- Lets water and air into a toy pump's cylinder and shuts when the piston pushes.
- Datum: the port's face at z = 0, outward positive.
- Port, in ABS: 9.4 mm bore, 5 mm deep, widening to 9.63 mm at the face. From its floor a 7.3 mm bore runs 6.5 mm further in, for the ball and its spring.
- A spring in the port presses a 6 mm ball outward against this part; when shut, its centre is at z = -3.76.
- Pressure from inside: up to 4.3 bar. The hose side sees suction only.
- Hose: soft, 6 x 4 mm, pushed on with no clamp.
- Neighbour: a parallel fitting 12 mm below, with an 11.6 mm flange up to z = 1.5 and then a nut whose surface comes within 5.2 mm of this axis.
- Make 30,000 a year, for wet use.

This piece has to be the valve's seat as well as the hose's end. Inside the plug a 45 degree cone narrows from 7.3 to 3 mm, and the ball seals on a 4.2 mm circle. Seat and passage share one axis, so a simple injection mould pulled along it forms both in ABS.

The full pressure pushes outward with 30 N over the 9.4 mm port. Cement on the 5 mm plug, about 146 mm², bears 0.2 MPa.

The flange is 11.6 mm across and 1.5 mm thick, so it clears the neighbour's by 0.4 mm and ends below its nut. Beyond it an 8 mm shank runs beside the nut with 1.2 mm to spare.

With no clamp, the spigot itself must hold the hose. It tapers from 4.3 mm at the tip to 4.9 mm at the root and stretches the 4 mm bore by up to 22.5%. The passage ends at 2 mm.

CAD program (build123d, mm):

```python
"""Inlet union. The inlet ball's seat, with a plain spigot for the suction hose."""

from math import radians, sqrt, tan
from build123d import *

ROUND_DRAFT = 1.3
CEMENT = 0.16  # room for solvent cement
GUIDE_D = 7.3
SOCKET_D = 9.4
PORT_X = 20
BALL_D = 6
SEAT_D = 3
INLET_FLOOR_X = 8.5
INLET_PLUG_L = 5
BALL_RISE = BALL_D / sqrt(2)
VALVE_SPRING = dict(wire=0.3, outer=5, active_coils=5, free_length=7.5, fitted_length=5.7)
FLANGE_D, FLANGE_T, UNION_BORE = 11.6, 1.5, 2
UNION_THREAD_L = 6
INLET_SHANK_D = 8
INLET_SPIGOT_D, INLET_SPIGOT_L = (4.9, 4.3), 7  # root and tip; no nut clamps the hose, so the spigot stretches it to hold it
SPIGOT_ROOT = FLANGE_T + UNION_THREAD_L
TAPER = tan(radians(ROUND_DRAFT))


def turned(*points):
    """Half a section, as (radius, z) corners, to revolve about Z."""
    with BuildSketch(Plane.XZ) as section:
        with BuildLine():
            Polyline(*points, close=True)
        make_face()
    return section.sketch


def floor_to_ball(sizes):
    """From the far end of a valve's spring to the centre of the ball that lies in it."""
    return sizes["fitted_length"] + sqrt((BALL_D / 2) ** 2 - (sizes["outer"] / 2 - sizes["wire"]) ** 2)


PLUG_R = (SOCKET_D - CEMENT) / 2


def plug(length):
    """Corners of a tapered plug below z = 0, from its well's mouth round to the flange."""
    return (GUIDE_D / 2, -length), (PLUG_R - 0.2, -length), (PLUG_R + 0.2 * TAPER, 0.2 - length), (PLUG_R + length * TAPER, 0)


INLET_BALL_X = INLET_FLOOR_X + floor_to_ball(VALVE_SPRING)

apex, tip = INLET_BALL_X + BALL_RISE - PORT_X, SPIGOT_ROOT + INLET_SPIGOT_L
with BuildPart() as part:
    revolve(turned(*plug(INLET_PLUG_L), (FLANGE_D / 2, 0), (FLANGE_D / 2, FLANGE_T), (INLET_SHANK_D / 2, FLANGE_T), (INLET_SHANK_D / 2 - 0.2, SPIGOT_ROOT),
                   (INLET_SPIGOT_D[0] / 2, SPIGOT_ROOT), (INLET_SPIGOT_D[1] / 2, tip), (UNION_BORE / 2, tip), (SEAT_D / 2, apex - SEAT_D / 2), (GUIDE_D / 2, apex - GUIDE_D / 2)), Axis.Z)

result = part.part
```
